The hub of a robot's inner arm is open at the top, so that a fitter can reach the screws and the stop inside. A lid has to close it in use.

- The hub's rim is flat, 203 mm across outside, with an opening of 178 mm.
- Two M4 threads lie opposite each other on a 193 mm circle.
- It keeps dust, dropped screws and fingers out. It carries nothing but a hand leaning on it, and nothing inside touches it.
- It comes off whenever the shoulder's motor is changed, and its edge is handled then.
- It is in plain view beside painted castings.
- Quantity: 300 a year.

Nothing here asks for more than a flat disc, so I laser-cut it from 2 mm 5052 sheet; there is no tool to pay for. The diameter is 203 mm, flush with the rim, so no edge stands out to catch a sleeve. The sheet rests on the rim all round, about 12 mm wide.

Two 4.5 mm holes clear the M4 screws and leave 2.75 mm of sheet to the edge, enough for screws that only hold a lid down. There is no locating rim: the screws place it closely enough. Tumbling breaks the cut edges for the fitter's hands, and paint matches it to the casting.

CAD program (CadQuery, mm):

```python
"""Hub cap."""

import math
import cadquery as cq


def polar(radius, angle):
    return radius * math.cos(math.radians(angle)), radius * math.sin(math.radians(angle))


def ring(diameter, count, first=0):
    """The places on a bolt circle."""
    return [polar(diameter / 2, first + 360 * k / count) for k in range(count)]


CLEAR = {3: 3.4, 4: 4.5, 5: 5.5, 6: 6.6, 8: 9, 10: 11}  # ISO 273 medium
PANEL = 2
HUB_CAP_SCREWS = ring(193, 2)
HUB_CAP_D = 203


def make_cap(plan, screws):
    return plan.pushPoints(screws).circle(CLEAR[4] / 2).extrude(PANEL)


plan = cq.Workplane("XY").circle(HUB_CAP_D / 2)

result = make_cap(plan, HUB_CAP_SCREWS)
```
